In the frame of a vacuum board gripper, this part bridges two steel tubes whose inner faces stand 200 mm apart and carries one suction-cup station on top. Measure x from the frame's middle and y from its centre line. The station stands at x = 620, with 5.5 mm fixing holes at x = 560 and 650, y = ±78, and users must be able to shift it outward by up to 80 mm; at the end where it stays put, a sensor strap fixes at x = 785, y = ±78. The stem's nut, 42 mm over its corners, hangs through the middle. Six 6 mm hoses rise from x = 463 outward, as far as y = ±35, and four more at x = 817. A neighbouring plate ends at x = 372. The station pulls down with 500 N. We need 50 a year.

The part has to join two tubes and still leave its middle open for a moving station and its hoses. A flat U does both: 5 mm mild steel, cut by laser, 200 mm wide and welded to the tubes along both long edges. It runs from x = 378 to 802, short of the four outer hoses. The slot is 90 mm wide and starts at x = 455, so the nut has room at every position and the innermost hose clears the edge by 5 mm.

Each leg is 55 mm wide and has seven M5 threads at 45 mm pitch. The station's holes are 90 mm apart, two pitches, so it can move out by 45 or 90 mm where no sensor stands; the last pair takes the strap. The station lies on top and sags onto the slot's edges, so half of 500 N can act 55 mm from the weld: 13.8 N m on 90 x 5 mm is 37 MPa, far below the steel's yield of 235 MPa. Five 8 mm holes across the closed end take hose ties. Cut edges are broken by 0.2 mm for the hands that lay the hoses.

The part in OpenSCAD (millimetres):

```openscad
// Deck plate.

$fn = 96;

M5 = [5, 0.8, 4.2];
EDGE_BREAK = 0.2;
FRAME_W = 300;
TUBE_W = 50;
DECK_W = FRAME_W - 2 * TUBE_W;
DECK_T = 5;
DECK_FROM = 378;
DECK_TO = 802;
DECK_SLOT_FROM = 455;
DECK_SLOT_W = 90;
DECK_R = 8;
DECK_TIE_X = 412;
DECK_TIE_PITCH = 32;
DECK_TIE_D = 8;
DECK_HOLE_X = [for (k = [0:6]) 515 + 45 * k];
DECK_HOLE_Y = 78;

DECK_TAPS = [for (x = DECK_HOLE_X, side = [-1, 1]) [x, side * DECK_HOLE_Y]];

eps = 0.01;

// The rectangular plate with all its edges broken.
module deck_blank() {
    size = [DECK_TO - DECK_FROM, DECK_W, DECK_T];
    translate([(DECK_FROM + DECK_TO) / 2, 0, DECK_T / 2])
        hull()
            for (full = [[1, 0, 0], [0, 1, 0], [0, 0, 1]])
                cube([for (i = [0:2]) size[i] - 2 * EDGE_BREAK * (1 - full[i])], center = true);
}

// A window with corners of radius r round the given centres, its edges broken on both faces.
module window(centres, r) {
    hull()
        for (p = centres)
            translate([p[0], p[1], -eps])
                cylinder(r = r, h = DECK_T + 2 * eps);
    hull()
        for (p = centres)
            translate([p[0], p[1], -eps])
                cylinder(r1 = r + EDGE_BREAK + eps, r2 = r, h = EDGE_BREAK + eps);
    hull()
        for (p = centres)
            translate([p[0], p[1], DECK_T - EDGE_BREAK])
                cylinder(r1 = r, r2 = r + EDGE_BREAK + eps, h = EDGE_BREAK + eps);
}

// What the rounding takes off the corner at the mouth of the slot, on the +y side.
module mouth_corner() {
    slot = DECK_SLOT_W / 2;
    difference() {
        translate([DECK_TO - DECK_R, slot - 1, -eps])
            cube([DECK_R + 1, DECK_R + 1, DECK_T + 2 * eps]);
        translate([DECK_TO - DECK_R, slot + DECK_R, 0])
            hull() {
                translate([0, 0, EDGE_BREAK])
                    cylinder(r = DECK_R, h = DECK_T - 2 * EDGE_BREAK);
                translate([0, 0, -2 * eps])
                    cylinder(r = DECK_R - EDGE_BREAK - 2 * eps, h = DECK_T + 4 * eps);
            }
    }
}

difference() {
    deck_blank();

    // Slot, open at the far end
    window([for (x = [DECK_SLOT_FROM + DECK_R, DECK_TO + 2 * DECK_R], side = [-1, 1])
                [x, side * (DECK_SLOT_W / 2 - DECK_R)]], DECK_R);
    mouth_corner();
    mirror([0, 1, 0]) mouth_corner();

    // Tie holes
    for (k = [-2:2])
        window([[DECK_TIE_X, k * DECK_TIE_PITCH]], DECK_TIE_D / 2);

    // Screw holes
    for (p = DECK_TAPS)
        translate([p[0], p[1], -eps])
            cylinder(d = M5[0], h = DECK_T + 2 * eps);
}
```
